Most buyers of a robot order it without the optional network card, which leaves a window in the steel rear plate of its controller. Something must close that window against dust and fingers until a dealer fits the card. The window is 16 mm wide and 44 mm high. From its centre, M3 threads lie in the plate at (0, 28) and (3, -28) mm.

To the left, another connector's window begins at x = -13 mm, and must stay open. The piece is only pushed by a thumb, and lives indoors. Make 1,500 a year.

A flat cover is enough, so this is 1.5 mm DC01 sheet, laser-cut and zinc-plated against rust.

It is 25 mm wide. That overlaps the window by 4.5 mm at each side and stops 0.5 mm short of the neighbouring one. At 66 mm high it reaches 5 mm past the screws' centres, which leaves 3.3 mm of metal beyond each hole.

The two holes are 3.4 mm, for M3. They follow the threads, one on the middle line and one 3 mm beside it. The corners are rounded to 2 mm, as hands come near them when plugs are changed.

The model, in build123d:

```python
"""Fieldbus blank."""

from build123d import *

Z = Vector(0, 0, 1)
CLEAR = {3: 3.4, 4: 4.5, 5: 5.5}


def on(at, x=0, y=0, z=0):
    return at.from_local_coords((x, y, z))


SHEET = 1.5
BLANK = (25, 66)
BLANK_SCREWS = [(0, 28), (3, -28)]


def outline(at, corners, radius=0):
    face = Face(Wire.make_polygon([on(at, *c) for c in corners]))
    return face.fillet_2d(radius, face.vertices()) if radius else face


def oblong(at, x0, y0, x1, y1, radius=0):
    return outline(at, [(x0, y0), (x1, y0), (x1, y1), (x0, y1)], radius)


def pierced(face, holes, windows=()):
    with BuildSketch() as blank:
        add(face)
        for d, spots in holes:
            with Locations(*spots):
                Circle(d / 2, mode=Mode.SUBTRACT)
        for x, y, wide, high in windows:
            with Locations((x, y)):
                RectangleRounded(wide, high, 0.8, mode=Mode.SUBTRACT)
    return blank.face()


def card_blank():
    return pierced(oblong(Plane.XY, -BLANK[0] / 2, -BLANK[1] / 2, BLANK[0] / 2, BLANK[1] / 2, 2), [(CLEAR[3], BLANK_SCREWS)])


blank = card_blank()

with BuildPart() as plate:
    extrude(blank, SHEET, dir=Z)

result = plate.part
```
